When a robot docks, two sprung tips press on two of these pads and charge it with 10 A. A tip may land up to 20 mm off the pad's middle to either side. Each pad lies in a plastic holder, in a pocket 50.2 x 32.2 mm with 4 mm corners, 11 mm deep, and must stand 1 mm proud of it. The pocket's floor is 4 mm thick, with a 12.5 mm hole in the middle. From behind, an M5 x 12 screw clamps a 1 mm ring terminal and a washer of 15 x 1.2 mm against the pad. The contact must stay good through years of daily docking in indoor air. 200 pads a year.

The current path should not depend on plastic, which creeps under a screw. So the pad has a boss of 12 mm diameter at the back, 4 mm long like the pocket's floor. It ends flush with the holder, and the washer clamps metal on metal.

I mill it from brass C360, which conducts well and cuts cleanly, tumble it, and plate it with nickel and 1 µm of gold against tarnish. The face is 50 x 32 mm, 0.2 mm smaller than the pocket. A 1 mm chamfer helps a tip slide on, and the flat still reaches 24 mm from the middle, against the 20 mm asked.

The body is 12 mm thick, which sets it 1 mm proud. Past washer and terminal the screw enters 9.8 mm, so I tap 11 mm deep. The hole stays blind, and the contact face is unbroken.

CAD program (build123d, mm):

```python
"""Contact pad."""

from build123d import *

PAD_L = 50
PAD_H = 32
HOLDER_FLOOR = 4
PAD_T = 12
PAD_R = 4
PAD_BOSS = 12
PAD_THREAD = 11
PAD_DRILL = 12.5


def blind(plane, spots, d, pitch, thread, depth):
    """Tapped blind holes that go in against the plane's normal, each with its drill's point."""
    core = (d - pitch) / 2
    for spot in spots:
        mouth = Plane(plane.from_local_coords(spot), x_dir=plane.x_dir, z_dir=plane.z_dir)
        with BuildSketch(Plane(mouth.origin, x_dir=mouth.x_dir, z_dir=-mouth.y_dir)) as cut:
            Polygon((0, 0), (d / 2, 0), (d / 2, -thread), (core, -thread), (core, -depth), (0, -depth - 0.6 * core), align=None)
        revolve(cut.sketch, Axis(mouth.origin, mouth.z_dir), mode=Mode.SUBTRACT)


with BuildPart() as p:
    with BuildSketch():
        RectangleRounded(PAD_L, PAD_H, PAD_R)
    extrude(amount=PAD_T)
    chamfer(p.edges().group_by(Axis.Z)[-1], 1)
    Cylinder(PAD_BOSS / 2, HOLDER_FLOOR, align=(Align.CENTER, Align.CENTER, Align.MAX))  # the terminal is clamped on this boss, metal to metal
    blind(Plane((0, 0, -HOLDER_FLOOR), x_dir=(1, 0, 0), z_dir=(0, 0, -1)), [(0, 0)], 5, 0.8, PAD_THREAD, PAD_DRILL)

result = p.part
```
